- Hangs a steering motor between two upright plates, 168 mm apart inside.
- The motor is 106 mm square and 205 mm long. Its top has four M6 threads, 70 mm apart across and at 45 and 165 mm from its back end. Its axis rises 8° toward the driver.
- Datum: the motor's top back edge. Level slots in the plates, 9 mm wide, have centres from 14 to 92 mm and from 116 to 199 mm toward the driver. One row is 52 mm above the datum, with others every 30 mm above and below it.
- M8 hand levers come through the slots from outside.
- The height must change in steps of 10 mm.
- Load: 20 N m of torque and 10.4 kg of motor, shaft and wheel, shaken at 0.4 g.
- 40 a year.

Slots 30 mm apart can't give 10 mm steps by themselves. So each side of the bracket has three rows of pressed-in M8 nuts, 20 mm apart, and pairing different rows of nuts and slots gives every 10 mm.

The form is a channel open at the top, laser cut and folded from 6 mm 5052-H32. Its floor lies on the motor at the 8° slope, with four 6.6 mm holes, and the screws go in from above. The sides rise beside the slots, and their nut rows are level, so the tilt is built in and needs no setting.

It is 167.2 mm wide, 0.4 mm short of each plate, and the levers pull that play out. Two levers a side stand 108 mm apart, one in each slot, and allow 77 mm of travel. The torque puts about 120 N on each side, which the clamped joints hold easily.

CAD program (build123d, mm):

```python
"""Wheel bracket.

Places are given in the whole machine: y runs toward the driver and z up, and the motor's top back edge lies at y = -744.4, z = 1359.5.
The solid comes out with the underside of its floor flat on z = 0 and its origin in the middle of that edge, so its nut rows slope by 8 degrees.
"""

import math
from collections import namedtuple
from functools import cache, cached_property
from build123d import *

BEND_RADIUS = {1.5: 1.5, 2: 2, 3: 4, 4: 5, 5: 6.5, 6: 9, 8: 12}  # inside, by thickness
CLEAR = {3: 3.4, 4: 4.5, 5: 5.5, 6: 6.6, 8: 9, 12: 13}  # clearance holes, by thread
CLINCH_HOLE = {5: 6.4, 6: 8.7, 8: 10.5}
SLIDE_PLAY = 0.4
UPRIGHT_X = 84
WHEEL_LEVER_Y = (-705, -597)
WHEEL_LEVER_Z = 1412
WHEEL_NUT_Z = [WHEEL_LEVER_Z + 20 * k for k in range(3)]  # against the rows of slots they set the wheel from 30 mm lower to 10 mm higher, in steps of 10
WHEEL_AT, WHEEL_TILT, WHEEL_BASE, WHEEL_SCREWS, WHEEL_BRACKET_T = (0, -737, 1307), 8, (106, 205), [(x, s) for x in (-35, 35) for s in (45, 165)], 6
UP = Vector(0, 0, 1)


def sin(degrees):
    return math.sin(math.radians(degrees))


def cos(degrees):
    return math.cos(math.radians(degrees))


def tan(degrees):
    return math.tan(math.radians(degrees))


def on(plane, points, out=0):
    return [plane.from_local_coords((x, y, out)) for x, y in points]


def spot(point, way=UP, x_dir=None):
    return Plane(point, x_dir=x_dir, z_dir=way).location


def box(x0, x1, y0, y1):
    return [(x0, y0), (x1, y0), (x1, y1), (x0, y1)]


WHEEL_FRAME = Plane(WHEEL_AT, x_dir=(-1, 0, 0), z_dir=(0, cos(WHEEL_TILT), sin(WHEEL_TILT)))
WHEEL_TOP = Plane(WHEEL_FRAME.from_local_coords((0, WHEEL_BASE[0] / 2, 0)), x_dir=(1, 0, 0), z_dir=WHEEL_FRAME.y_dir)


def polygon(points, radius=0, coves=()):
    """A closed outline, its corners rounded. coves: (corner, radius) for single corners."""
    area = sum(a[0] * b[1] - b[0] * a[1] for a, b in zip(points, [*points[1:], points[0]]))
    with BuildSketch() as sketch:
        Polygon(*(points if area > 0 else points[::-1]), align=None)
        if radius:
            fillet(sketch.vertices(), radius)
        for point, cove in coves:
            fillet(sketch.vertices().sort_by_distance((*point, 0))[0], cove)
    return sketch.sketch


class Wall(namedtuple("Wall", "plane outline windows holes slots radius window_radius coves", defaults=((), (), (), 0, 3, ()))):
    """A flat wall with its cut-outs. The metal lies on the plane's +z side. holes: (diameter, points); slots: (width, pairs of points)."""

    def flat(self, points):
        return [tuple(self.plane.to_local_coords(p))[:2] if isinstance(p, Vector) else p for p in points]

    def face(self):
        with BuildSketch() as sketch:
            add(polygon(self.flat(self.outline), self.radius, self.coves))
            if self.windows:
                add([polygon(self.flat(window), self.window_radius).face() for window in self.windows], mode=Mode.SUBTRACT)
            for diameter, points in self.holes:
                with Locations(*self.flat(points)):
                    Circle(diameter / 2, mode=Mode.SUBTRACT)
            for width, pairs in self.slots:
                for a, b in map(self.flat, pairs):
                    SlotCenterPoint(((a[0] + b[0]) / 2, (a[1] + b[1]) / 2), b, width, mode=Mode.SUBTRACT)
        return sketch.sketch.face()


Bend = namedtuple("Bend", "parent child start along onward inward angle spans")


class Sheet:
    """A piece of sheet metal: a first wall, and flanges bent from it. It is built in the first wall's own frame; place is where that stands."""

    def __init__(self, thickness, first):
        self.thickness, self.radius, self.plane = thickness, BEND_RADIUS.get(thickness), first.plane
        self.place, self.first, self.flanges, self.drilled = first.plane.location, first, [], []

    def flange(self, wall, parent=0, relief=False):
        """Bends a wall from another, along the line where their planes meet. With relief the other wall runs on beside the bend."""
        self.flanges.append((wall, parent, relief))
        return len(self.flanges)

    def middle(self, wall):
        return wall.face().moved(self.place.inverse() * wall.plane.offset(self.thickness / 2).location)

    @cached_property
    def formed(self):
        """The walls' middle faces, cut back to where the bends begin, and the bends."""
        walls = [self.middle(self.first)]
        return walls, [self.bend(walls, *flange) for flange in self.flanges]

    def bend(self, walls, wall, parent, relief):
        faces = [walls[parent], self.middle(wall)]
        normals, centres = [f.normal_at() for f in faces], [f.center() for f in faces]
        along = normals[0].cross(normals[1]).normalized()
        toward = along.cross(normals[0])
        line = centres[0] + toward * ((centres[1] - centres[0]).dot(normals[1]) / toward.dot(normals[1]))
        ways = [along.cross(n) * math.copysign(1, along.cross(n).dot(c - line)) for n, c in zip(normals, centres)]
        angle = (-ways[0]).get_angle(ways[1])
        inward = (ways[1] - ways[0] * ways[1].dot(ways[0])).normalized()
        along = inward.cross(ways[0])
        starts = [line + way * ((self.radius + self.thickness / 2) * tan(angle / 2)) for way in ways]

        def strip(k, a, b, deep, back=0):
            return Face(Wire.make_polygon([starts[k] + along * s - ways[k] * d for s, d in ((a, -back), (b, -back), (b, deep), (a, deep))]))

        def chords(k):
            cut = faces[k].intersect(Edge.make_line(starts[k] - along * 2000, starts[k] + along * 2000))
            return [sorted((Vector(v) - line).dot(along) for v in edge.vertices()) for edge in ShapeList(cut).edges()]

        spans = sorted((max(a, c), min(b, d)) for a, b in chords(0) for c, d in chords(1) if min(b, d) - max(a, c) > 1)
        gap = self.thickness
        cuts = [strip(0, -2000, 2000, 200)]
        if relief:
            cuts = [cut for a, b in spans for cut in (strip(0, a, b, 60), strip(0, a - gap, a, 60, gap / 2), strip(0, b, b + gap, 60, gap / 2))]
        walls[parent] = faces[0].cut(*cuts).faces().sort_by(SortBy.AREA)[-1]
        walls.append(faces[1].cut(strip(1, -2000, 2000, 200)).face())
        return Bend(parent, len(walls) - 1, starts[0], along, -ways[0], inward, angle, spans)

    def drill(self, points, way, diameter, countersink=0):
        """Holes that are drilled after cutting and bending: tapped, countersunk, or to a close size. The points lie on the face where the drill enters."""
        for point in points:
            at = self.plane.to_local_coords(point)
            self.drilled.append((at, self.plane.to_local_coords(point + way) - at, diameter, countersink))
        return self

    def solid(self):
        half, (walls, bends) = self.thickness / 2, self.formed
        with BuildPart() as part:
            for face in walls:
                extrude(face.translate(face.normal_at() * -half), self.thickness, dir=face.normal_at())
            for bend in bends:
                axis = Axis(bend.start + bend.inward * (self.radius + half), bend.along)
                for a, b in bend.spans:
                    section = [bend.start + bend.along * s + bend.inward * d for s, d in ((a, -half), (b, -half), (b, half), (a, half))]
                    revolve(Face(Wire.make_polygon(section)), axis, bend.angle)
            for diameter, countersink in {hole[2:] for hole in self.drilled}:
                with Locations(*[spot(at, -way) for at, way, *size in self.drilled if size == [diameter, countersink]]):
                    if countersink:
                        CounterSinkHole(diameter / 2, countersink / 2, self.thickness + 0.5, 90)
                    else:
                        Hole(diameter / 2, self.thickness + 0.5)
        return part.part


def rows(columns, heights):
    return [(x, v) for x in columns for v in heights]


WHEEL_BRACKET_X = UPRIGHT_X - SLIDE_PLAY


@cache
def wheel_bracket():
    s0, s1, half, (front, back), edge = 12, WHEEL_BASE[1] - 15, WHEEL_BRACKET_X, WHEEL_LEVER_Y, 18
    bracket = Sheet(WHEEL_BRACKET_T, Wall(WHEEL_TOP, box(-half, half, s0, s1), holes=[(CLEAR[6], WHEEL_SCREWS)]))
    side = on(WHEEL_TOP, [(0, s0), (0, s1)]) + on(WHEEL_TOP, [(0, s1)], 42) + [(y, WHEEL_NUT_Z[-1] + edge) for y in (back + edge, front - edge)] + on(WHEEL_TOP, [(0, s0)], 66)
    for x in (half - WHEEL_BRACKET_T, -half):
        bracket.flange(Wall(Plane.YZ.offset(x), side))
    for hand in (1, -1):
        bracket.drill([Vector(hand * half, y, z) for y, z in rows(WHEEL_LEVER_Y, WHEEL_NUT_Z)], Vector(-hand, 0, 0), CLINCH_HOLE[8])
    return bracket


result = wheel_bracket().solid()
```
